A glass window, 65 mm across and 8 mm thick, closes the front of a crawler's underwater lamp, and this part holds it there. The lamp head has a flat shoulder, taken as zero; in front of it are an M80 × 1.5 male thread from 3 to 16 mm and a 65 mm nose that ends at 27 mm. A 2 mm rubber gasket lies on each face of the glass and should be squeezed to 1.6 mm. Light leaves through a 54 mm reflector, which must not be shaded. At 30 m depth the water presses the window toward the nose. Fitters tighten this part by hand, often with wet gloves. We make 24 a year.

Water pressure already seats the glass, so this ring only has to set the gaskets' squeeze. I make that a fixed size: the ring screws down until it meets the shoulder, and its inner lip then lies at 27 + 1.6 + 8 + 1.6 = 38.2 mm. Nobody has to judge a torque.

The opening is 56 mm, wider than the reflector, and still leaves 4.5 mm of lip over the rim of the glass. The lip is 3.8 mm thick. A 65.2 mm pocket centres the window.

It is turned from 6061-T6 and anodised. The thread runs 17 mm from the back, with a relief behind it for the tool.

Outside, the first 12 mm are straight at 94 mm; then the ring tapers to 78 mm at the front. Sixteen shallow flutes, milled along the taper, give wet gloves a grip.

The model, in build123d:

```python
"""Bezel."""

from build123d import *

Y = Vector(0, 1, 0)
HEAD_T = 17
BEZEL_THREAD = 80
NOSE_D = 65
NOSE_Z = 44
BEZEL_D, BEZEL_L, BEZEL_STRAIGHT, BEZEL_FRONT, BEZEL_FLUTES, APERTURE = 94, 42, 12, 78, 16, 56
WINDOW_T = 8
GASKET_GAP = 1.6


def outline(points, plane=Plane.XY, radius=0):
    """A polygon as a sketch, with its corners rounded."""
    with BuildSketch(plane) as sketch:
        with BuildLine():
            Polyline(*points, close=True)
        make_face()
        if radius:
            fillet(sketch.vertices(), radius)
    return sketch.sketch


def section(points):
    """Half the section of a round piece, from (radius, z) points."""
    return outline(points, Plane.XZ)


BEZEL_THREAD_Z = (HEAD_T + 3, HEAD_T + 16)
WINDOW_Z = NOSE_Z + GASKET_GAP
BEZEL_TAPPED = BEZEL_THREAD_Z[1] - HEAD_T + 1
FLUTE = [Vector(BEZEL_D / 2 + 1.2, 0, BEZEL_STRAIGHT + 3), Vector(BEZEL_FRONT / 2 + 2.4, 0, BEZEL_L - 3)]  # the middle line of a grip flute
FLUTE_D = 6

r, thread, lip, pocket = BEZEL_D / 2, BEZEL_THREAD / 2, WINDOW_Z + WINDOW_T + GASKET_GAP - HEAD_T, NOSE_D / 2 + 0.1
outside = [(r - 0.5, 0), (r, 0.5), (r, BEZEL_STRAIGHT), (BEZEL_FRONT / 2, BEZEL_L - 2), (BEZEL_FRONT / 2 - 3, BEZEL_L), (APERTURE / 2 + 2, BEZEL_L), (APERTURE / 2, BEZEL_L - 2)]
inside = [(APERTURE / 2, lip), (pocket, lip), (pocket, BEZEL_TAPPED + 4), (thread + 0.2, BEZEL_TAPPED + 4), (thread + 0.2, BEZEL_TAPPED), (thread, BEZEL_TAPPED), (thread, 0.5), (thread + 0.5, 0)]
run = FLUTE[1] - FLUTE[0]
with BuildPart() as flute:
    with BuildSketch(Plane(FLUTE[0] + run / 2, x_dir=run, z_dir=Y)):
        SlotCenterToCenter(run.length, FLUTE_D)
        split(bisect_by=Plane.XZ)
    revolve(axis=Axis(FLUTE[0], run))
with BuildPart() as bezel:
    revolve(section(outside + inside), Axis.Z)
    with PolarLocations(0, BEZEL_FLUTES, 180 / BEZEL_FLUTES):
        add(flute.part, mode=Mode.SUBTRACT)

result = bezel.part
```
